Design the head that carries both jaws of a pneumatic gripper and closes its cylinder. Datum: the shoulder on the cylinder's 20 mm end face, z = 0, jaws upward.

- **Cylinder mouth:** M18 x 0.5 for 5.2 mm, then 17 H8 down to 7.6 mm deep.
- **Piston stem:** 11.97 mm, on the axis, in a bought 12 x 14 x 6 bush with its lower face at z = 2.2. A 14.3 mm return spring pushes on that face and swells by up to 0.35 mm. The stem's wedge nose rises from z = 15 to 28.1. A flat 0.6 mm deep along the stem vents the spring's room past the bush.
- **Jaws:** 12.4 mm wide at the hub, turning 15.3° about pins at x = ±9.2, z = 31. Open, their tails reach down to z = 9.3 at x = ±12.8. Each tail holds a roller on a bonded 4 x 12 mm axle, which moves from x = ±5.7 out to ±10 near z = 15 as the jaws close and must not slide out.
- **Pins:** 4.96 mm across and 20.95 mm long, of which the last 0.85 mm tapers to 4.5 mm at the shoulder, plus an M3 end 4.25 mm long. They go in from the front and carry up to 420 N each.

Stay within 45 x 30 mm across. We build 800 a year.

Flat bar of 31.75 x 25.4 mm in 6061-T6 is already inside the room allowed, so the head keeps the bar's flats. It is sawn, turned at both ends, milled and anodised.

A 12.7 mm slot guides the jaws with 0.3 mm of play and leaves two 6.35 mm cheeks. The pin holes are reamed through the front cheek and 1.5 mm into the rear one, which is tapped M3 behind its seat. The pin's full diameter bears on 1.15 mm there: 210 / (4.96 x 1.15) = 37 MPa, which the alloy takes.

A 22 mm round window opens each side round the tails. Between the window floors, 20 mm of metal stays to hold the bush, which is pressed up to a 12.5 mm lip.

The neck has the thread and a plain 16.97 mm end that centres it. Its 15.2 mm bore clears the swelling spring and leaves 1.05 mm of wall at the thread relief.

The part in CadQuery (millimetres):

```python
"""Head."""

from math import hypot, isclose
import cadquery as cq

HEAD_WIDTH, HEAD_THICKNESS = 31.75, 25.4  # flat bar, 1 1/4 x 1 inch
HEAD_D, HEAD_HEIGHT, HEAD_FILLET = 38, 43.5, 9
TAPER_Z, DOME_Z, DOME_D, DOME_RADIUS, CROWN_D = 33, 37.3, 36, 25, 16
EDGE_RADIUS, EDGE_BREAK = 0.4, 0.2  # tumbled edges
SLOT_WIDTH = 12.7
SLOT_FLOOR_Z = 9
WINDOW_D, WINDOW_Z, WINDOW_FLOOR_X = 22, 12.3, 10  # the metal between both windows holds the bush and shuts in the rollers' axles
PIVOT_X, PIVOT_HEIGHT = 9.2, 31
PIVOT_D, PIVOT_CHAMFER = 4.98, 0.2
PIVOT_SEAT_DEPTH = 2  # the rear cheek carries the pin's full diameter
PIVOT_DRILL_D, REAMER_RUN_OUT = 4.8, 0.5  # the foot of that seat stays as drilled
NECK_D = 18
NECK_THREAD_END = 5.1
NECK_RELIEF_D, NECK_RELIEF_WIDTH = 17.3, 1.1
PILOT_D, NECK_LENGTH, NECK_CHAMFER = 16.97, 7.5, 0.3  # the plain end leads the thread in and stands in the cylinder's 17 H8 bore
SPRING_ROOM_D, SPRING_ROOM_Z = 15.2, 2  # H11, clears an EN 15800 grade 2 return spring as it swells; the cone above centres its end coil
BUSH_D = 14
BUSH_LENGTH = 6
BUSH_Z, BUSH_LEAD, LIP_D = 2.2, 0.5, 12.5
PIN_THREAD_D = 3
PIVOT_SEAT_Y = SLOT_WIDTH / 2 + PIVOT_SEAT_DEPTH


def on_rim(edge):
    """Whether an edge of the head lies where a window breaks out of it."""
    points = [edge.positionAt(t) for t in (0, 0.5, 1)]
    return all(isclose(hypot(p.y, p.z - WINDOW_Z), WINDOW_D / 2, abs_tol=0.01) and abs(p.x) > WINDOW_FLOOR_X + EDGE_BREAK for p in points)


lip_z, thread_lead = BUSH_Z + BUSH_LENGTH, (NECK_D - PILOT_D) / 2
section = (
    cq.Workplane("XZ")
    .polyline([
        (CROWN_D / 2, HEAD_HEIGHT), (0, HEAD_HEIGHT), (0, WINDOW_Z), (LIP_D / 2, WINDOW_Z), (LIP_D / 2, lip_z), (BUSH_D / 2, lip_z),
        (BUSH_D / 2, BUSH_Z + BUSH_LEAD), (SPRING_ROOM_D / 2, SPRING_ROOM_Z),
        (SPRING_ROOM_D / 2, NECK_CHAMFER - NECK_LENGTH), (SPRING_ROOM_D / 2 + NECK_CHAMFER, -NECK_LENGTH),
        (PILOT_D / 2 - NECK_CHAMFER, -NECK_LENGTH), (PILOT_D / 2, NECK_CHAMFER - NECK_LENGTH),
        (PILOT_D / 2, -NECK_THREAD_END), (NECK_D / 2, thread_lead - NECK_THREAD_END), (NECK_D / 2, -NECK_RELIEF_WIDTH),
        (NECK_RELIEF_D / 2, -NECK_RELIEF_WIDTH), (NECK_RELIEF_D / 2, 0), (HEAD_D / 2 - HEAD_FILLET, 0)])
    .radiusArc((HEAD_D / 2, HEAD_FILLET), -HEAD_FILLET)
    .lineTo(HEAD_D / 2, TAPER_Z)
    .lineTo(DOME_D / 2, DOME_Z)
    .radiusArc((CROWN_D / 2, HEAD_HEIGHT), -DOME_RADIUS)
    .close()
)
head = section.revolve(360, (0, 0, 0), (0, 1, 0))
# the bar's four flats
head = head.intersect(cq.Workplane("XY").box(HEAD_WIDTH, HEAD_THICKNESS, 4 * HEAD_HEIGHT))
head = head.faces("|Y").edges().fillet(EDGE_RADIUS)
# a window round each jaw's tail
for side in (1, -1):
    floor = cq.Plane(origin=(side * WINDOW_FLOOR_X, 0, WINDOW_Z), normal=(side, 0, 0))
    head = head.cut(cq.Workplane(floor).circle(WINDOW_D / 2).extrude(HEAD_D))
# slot for the jaws
head = head.cut(cq.Workplane("XY", origin=(0, 0, SLOT_FLOOR_Z)).rect(HEAD_D, SLOT_WIDTH).extrude(HEAD_HEIGHT))
# broken edges round both windows
head = head.edges().filter(on_rim).chamfer(EDGE_BREAK)
# pivots: reamed through the front cheek and into the rear one, which is tapped behind that seat
pivots = [(PIVOT_X, PIVOT_HEIGHT), (-PIVOT_X, PIVOT_HEIGHT)]
head = (
    head.copyWorkplane(cq.Workplane("XZ", origin=(0, -HEAD_THICKNESS / 2, 0)))
    .pushPoints(pivots)
    .cskHole(PIVOT_D, PIVOT_D + 2 * PIVOT_CHAMFER, 90, HEAD_THICKNESS / 2 + PIVOT_SEAT_Y - REAMER_RUN_OUT)
    .pushPoints(pivots)
    .hole(PIVOT_DRILL_D, HEAD_THICKNESS / 2 + PIVOT_SEAT_Y)
    .pushPoints(pivots)
    .hole(PIN_THREAD_D)
)

result = head
```
